In a prosthetic finger a cord bends the tip; this part has to straighten it again. Datum: the middle joint's axis.

- The tip turns from 5° to 117° of bend, about 500 times a day.
- It weighs 10 g, with its centre some 20 mm out. At least 4 N mm are wanted at 5° of bend, and no more than 20 N mm at 117°, since the motor works against it.
- Room: a ring between Ø7 and Ø10 mm, 4.0 mm long.
- Fixed seat, in the first segment: a 1.2 mm hole along the segment, 4.5 mm to the back of the axis, which begins 4.4 mm from the axis and ends at 7.2.
- Moving seat, in the tip: a slot with its bearing wall 4.55 mm from the axis, 5.5 mm long.
- Sweat may get in.

480 a year.

The ring-shaped room round the joint suits a torsion spring. I wind it from 0.5 mm stainless spring wire, which stands up to sweat, at a mean diameter of 8.6 mm. That leaves about 0.5 mm to the arbor and the pocket, because the coil tightens as the finger bends.

I wind 4.9 turns, which become 5.1 on the straight finger and 5.4 on the bent one. The legs give as much as 0.1 turn more, so the rate is 190,000 x 0.5⁴/(64 x 8.6 x 5.0) = 4.3 N mm per radian. Set 80° ahead, the spring gives about 6 N mm on the straight finger and 14.4 on the bent one. The wire then sees 32 x 14.4/(π x 0.5³) = 1,170 MPa, which hard-drawn spring wire of this size can bear.

At a pitch of 0.56 mm the turns stay apart and fill 3.5 of the 4 mm. Both legs leave the coil straight and tangentially: one is 6 mm long and ends in the segment's hole, the other lies 5.5 mm along the tip's slot. They need no hooks.

CAD program (CadQuery, mm):

```python
"""Return spring, drawn in its place with the tip bent 75 degrees.

This is not the shape to wind: the free spring has 150 degrees less wrap, 4.9 turns in all, at the mean diameter drawn here.
"""

import cadquery as cq

OPEN = -5
FIST_POSE = 51
TIP_OPEN = 5  # bend of the middle joint with the knuckle open
BASE_WIRE_R = 5
TIP_WIRE_R = 4
COUPLING = BASE_WIRE_R / TIP_WIRE_R
LINK_W = 5.8
GROOVE_W = 0.9
GROOVE_Z = (LINK_W + GROOVE_W) / 2
SPRING_WIRE = 0.5
SPRING_R = 4.3
SPRING_PITCH = 0.56
SPRING_TURNS = 5
SPRING_LEGS = (6, 5.5)
SPRING_EXIT = -60


def bend_of(knuckle):
    """The middle joint's angle for that angle of the knuckle."""
    return TIP_OPEN + COUPLING * (knuckle - OPEN)


def spring_wrap(knuckle):
    return 360 * SPRING_TURNS + 90 + SPRING_EXIT + bend_of(knuckle)


def spring_path(knuckle):
    angle = spring_wrap(knuckle) / 12
    rise = SPRING_PITCH * angle / 360
    turn = cq.Wire.makeHelix(SPRING_PITCH, rise, SPRING_R).Edges()[0]
    turns = [
        turn.moved(cq.Location((0, 0, k * rise - GROOVE_Z), (0, 0, 1), k * angle - 90))
        for k in range(12)
    ]
    start, end = turns[0].startPoint(), turns[-1].endPoint()
    first_leg = cq.Edge.makeLine(start - turns[0].tangentAt(0) * SPRING_LEGS[0], start)
    last_leg = cq.Edge.makeLine(end, end + turns[-1].tangentAt(1) * SPRING_LEGS[1])
    return [first_leg, *turns, last_leg]


knuckle = FIST_POSE

path = spring_path(knuckle)
spring = (
    cq.Workplane(cq.Plane(origin=path[0].startPoint(), normal=path[0].tangentAt(0)))
    .circle(SPRING_WIRE / 2)
    .sweep(cq.Wire.assembleEdges(path), transition="transformed")
)

result = spring
```
